Glass panes in our prize cabinets are bedded on tape behind the window openings. We want a retaining strip that still holds the glass if the tape lets go. Thirteen go into each machine, 7,800 a year, and one design must suit every pane edge.

Panes are 4 mm thick and weigh up to 0.77 kg. Beyond each edge to be held stands a row of two M3 threaded bushes, 160 mm apart and 5 mm from the glass. The bushes are as high as the glass is thick. The window opening begins 12 mm inward from the bush line, and the strip must not show in it.

The shortest edge to be held belongs to a 216 mm opening. The strips are seen from inside a lit display, and hands pass close to them during refilling.

The bushes are as high as the bare glass, but the tape lifts the pane above them by its own thickness. Screwed straight to the bushes, a flat strip would tilt on the glass edge and squeeze the pane. Each bush therefore gets a steel M3 washer under the strip, as thick as the pressed tape: for 0.5 mm tape, one standard 0.5 mm washer, 26 in each machine. At 7 mm across, it stays 1.5 mm clear of the glass, and an M3 × 5 screw still has 5 − 2 − 0.5 = 2.5 mm of thread in the bush. A flat strip can then rest on both, and the screws tighten against steel and don't squeeze the pane. That makes a plain laser-cut plate enough, with no bend.

It is 200 × 16 mm, with two 3.4 mm holes 160 mm apart. The holes are off centre: 11 mm of strip lies towards the window and 5 mm away from it. The wide side covers 6 mm of glass and stops 1 mm short of the opening, so it stays out of sight.

I chose 2 mm DC01 over the cabinet's 1.2 mm sheet. It is (2 / 1.2)³ = 4.6 times as stiff between the screws. The corners have a 2 mm radius for the sake of hands, and the strip is powder coated.

CAD program (CadQuery, mm):

```python
"""Pane strip."""

import cadquery as cq

LUG_T = 2.0  # lugs, hasps, strips and fingers
CLEAR = {2: 2.4, 3: 3.4, 4: 4.5, 6: 6.6}
STRIP_L = 200
STRIP_W = 16
STRIP_PITCH = 160

result = (
    cq.Workplane("XY")
    .center(0, -3)
    .rect(STRIP_L, STRIP_W)
    .extrude(LUG_T)
    .edges("|Z")
    .fillet(2)
)

holes = (
    cq.Workplane("XY")
    .pushPoints([(x, 0) for x in (-STRIP_PITCH / 2, STRIP_PITCH / 2)])
    .circle(CLEAR[3] / 2)
    .extrude(LUG_T)
)
result = result.cut(holes)  # on each bush, a steel washer as thick as the pressed tape
```
